This lever drives a robot's forearm from the shoulder. Datum: its axis, and the arm's middle plane, with distances outward from it.

- Output hub: 40 mm flange with its face 23 out, a 22 x 2 nose, six M4 threads on a 33 circle, five 3 mm dowels on a 32 circle.
- Rod pin: 10 mm stub, 9 long, at radius 46; its collar seats 29 out.
- Bearing bush: 18 bore, from the middle plane to 10 beyond it, in a 30 mm eye. Its pedestal's leg comes within 3 of the plane on that side.
- An M5 screw with a 9.5 head must pass along the axis.
- A 6 x 3 magnet faces a sensor near the bottom of the swing. The sensor stands at the top edge of a board, 25 below the axis and 36 behind it; the board's inner face is 23.4 out.

The pin swings from 12 degrees below rearward level to 82 above. At the top, a 20 mm buffer faces down 38 behind the axis, 10 above it and 2 out. At the bottom, one faces up 54 behind, 20.7 below and 23.5 out. Their post, 20 thick about the middle plane, leaves a radius of 55 round the axis free below the upper buffer's seat. Torque peaks at 50 N m, the rod at 2.2 kN, the upper buffer at 3.5 kN. 200 a year.

Two buffers at different depths decide the shape. The lower one meets the lever's own flank, so the tip runs on to 67 mm from the axis, past the pin at 46. The upper one lies almost in the middle plane, where the lever isn't. A finger 20 mm wide therefore stands 82 degrees behind the lever and reaches 2 mm past the plane, which leaves 1 mm to the pedestal's leg.

The plate is 10 mm thick, and 16 at the pin, to bring its face out to the collar. Five dowels carry the torque: 50 N m at 16 mm radius is 625 N each, or 88 MPa of shear. A 45 mm boss surrounds the hub's screws.

An 18 mm journal runs in the bush, with a 10.5 mm bore that lets the screw through. I mill it all from one piece of 7075, because finger and journal share the buffer's 3.5 kN. The dowel holes are reamed together with the hub.

The model, in build123d:

```python
"""Crank. The flank of its tip and the finger beside it meet the two buffers. Its journal runs in the pedestal; the M5 screw goes in through it.
The origin lies on the axis in the middle plane: x runs to the pin, z outward, and y down while the pin is level behind the axis."""

import math
from build123d import *

TAIL_L = 46                         # tail of the forearm, and the crank
UPPER_RANGE = (75, 170)
FORE_RANGE = (170, 260)
STOP_PAST = 2                       # the lever meets its buffers this far past its range
LEAD = 0.5                          # lead-in chamfer
PRESS = 0.02
NOSE_L = 2
CLEAR = {2.5: 2.9, 3: 3.4, 4: 4.5, 5: 5.5, 6: 6.6}
HUB_D = 40
HUB_SCREW_PCD = 33
HUB_NOSE_D = 22
DRIVE_DOWEL_D, DRIVE_DOWEL_PCD = 3, 32
MAGNET = (6, 3)
CRANK_MAGNET_X = 34
FINGER_X, FINGER_W, FINGER_ROOT, FINGER_Y, CRANK_L = (22, 52), 20, 35, -2, 58
CRANK_BUSH, JOURNAL_BORE, PEDESTAL_Y = (18, 20, 10), 10.5, -10  # bush: bore, outside, length; the pedestal's face away from the plate
CRANK_Y, CRANK_T, CRANK_EYE_R, CRANK_TOP = 13, 10, 11, 29
CRANK_BOSS = (45, 26, 28)                                       # round the hub's screws: diameter; where it runs out into the flanks, its width there
CRANK_STUB_D = 10
STUB_L = 9
Y = Vector(0, 1, 0)
DOWN = (Align.CENTER, Align.CENTER, Align.MAX)
FLIP = Rot(180, 0, 0)


def polar(r, angle, about=(0, 0)):
    return about[0] + r * math.cos(math.radians(angle)), about[1] + r * math.sin(math.radians(angle))


def facing(point, normal, x_dir=None):
    """A place whose z points along normal: out of a hole, or from a screw's tip to its head."""
    return Plane(point, x_dir=x_dir, z_dir=normal).location


def ring(d, count, start=0, z=0):
    return [Pos(*polar(d / 2, start + 360 * k / count), z) for k in range(count)]


def on_link_at(angle, *corners):
    """Corners that are given by x and z about a link's pivot while it stands at an angle, in the link's own frame."""
    c, s = polar(1, angle)
    return [(x * c + z * s, x * s - z * c, *r) for x, z, *r in corners]


def outline(*corners):
    """A polygon through (x, y) or (x, y, corner radius)."""
    face = Face(Wire.make_polygon([c[:2] for c in corners]))
    for x, y, *radius in corners:
        if radius:
            face = face.fillet_2d(radius[0], [face.vertices().sort_by_distance((x, y, 0))[0]])
    return face if face.normal_at().Z > 0 else -face


def mirrored(*corners):
    """Corners of one half, followed by their images across x."""
    return [*corners, *[(x, -y, *r) for x, y, *r in reversed(corners)]]


def belt_line(a, ra, b, rb):
    """The area that a taut band encloses round two circles."""
    angle = math.degrees(math.atan2(b[1] - a[1], b[0] - a[0]))
    lean = math.degrees(math.acos((ra - rb) / math.dist(a, b)))
    p, q, r, s = polar(ra, angle + lean, a), polar(ra, angle - lean, a), polar(rb, angle - lean, b), polar(rb, angle + lean, b)
    return Face(Wire([Edge.make_three_point_arc(p, polar(-ra, angle, a), q), Edge.make_line(q, r),
                      Edge.make_three_point_arc(r, polar(rb, angle, b), s), Edge.make_line(s, p)]))


def inside_corners(sketch):
    """The sharp inside corners of a sketch, which a cutter leaves round."""
    face = sketch.faces()[0]
    return [v for v in face.vertices() if sum(face.is_inside(Vector(v) + Vector(polar(0.3, 7 + 10 * k))) for k in range(36)) > 19]


def hole(d, depth, lead=0):
    Cylinder(d / 2, depth, align=DOWN, mode=Mode.SUBTRACT)
    if lead:
        Cone(d / 2, d / 2 + lead, lead, align=DOWN, mode=Mode.SUBTRACT)


UPPER_STOPS, CRANK_STOPS = [(low - STOP_PAST - turn, high + STOP_PAST - turn) for (low, high), turn in ((UPPER_RANGE, 0), (FORE_RANGE, 180))]
HUB_HOLES = ring(HUB_SCREW_PCD, 6, 30)
DRIVE_DOWELS = ring(DRIVE_DOWEL_PCD, 6)[1:]     # carry the torque from the hub into the lever; the hub's set screw takes the sixth place, opposite the pin
CRANK_DOWELS = [Pos(0, 0, CRANK_Y) * Rot(0, 0, 180) * h * FLIP for h in DRIVE_DOWELS]
CRANK_MAGNET_LEAN = math.degrees(math.asin((HUB_D / 2 - CRANK_EYE_R) / TAIL_L))
CRANK_MAGNET = Rot(0, 0, -CRANK_MAGNET_LEAN) * facing((CRANK_MAGNET_X, HUB_D / 2, CRANK_Y + CRANK_T / 2), Y)

tip_r = HUB_D / 2 - CRANK_L * math.sin(math.radians(CRANK_MAGNET_LEAN))
body, (root, end), half = belt_line((0, 0), HUB_D / 2, (CRANK_L, 0), tip_r), FINGER_X, FINGER_W / 2
with BuildPart() as p:
    with BuildSketch(Plane.XY.offset(CRANK_Y)) as plan:
        add(body)
        add(belt_line((0, 0), CRANK_BOSS[0] / 2, (CRANK_BOSS[1], 0), CRANK_BOSS[2] / 2))
        add(outline(*on_link_at(CRANK_STOPS[1], *mirrored((0, half), (FINGER_ROOT, half)))))
        fillet(inside_corners(plan.sketch_local), 6.5)
    extrude(amount=CRANK_T)
    with BuildSketch(Plane.XY.offset(CRANK_Y)):
        add(outline(*on_link_at(CRANK_STOPS[1], *mirrored((root, half), (end, half, 3)))))
    extrude(amount=FINGER_Y - CRANK_Y)
    with BuildSketch(Plane.XY.offset(CRANK_Y)):
        add(belt_line((TAIL_L, 0), CRANK_EYE_R, (CRANK_L, 0), tip_r))
    extrude(amount=CRANK_TOP - CRANK_Y)
    with Locations((0, 0, CRANK_Y)):
        Cylinder(CRANK_BUSH[0] / 2, CRANK_Y - PEDESTAL_Y, align=DOWN)
    with Locations((TAIL_L, 0, CRANK_TOP)):
        hole(CRANK_STUB_D, STUB_L + 0.5, 0.3)
    with Locations((0, 0, CRANK_Y + CRANK_T)):
        hole(HUB_NOSE_D, NOSE_L + 1, LEAD)
        hole(JOURNAL_BORE, CRANK_Y + CRANK_T - PEDESTAL_Y)
        with Locations(*HUB_HOLES):
            hole(CLEAR[4], CRANK_T)
    with Locations(*CRANK_DOWELS):
        hole(DRIVE_DOWEL_D - PRESS, CRANK_T)
    with Locations(CRANK_MAGNET):
        hole(MAGNET[0] + 0.1, MAGNET[1])

result = p.part
```
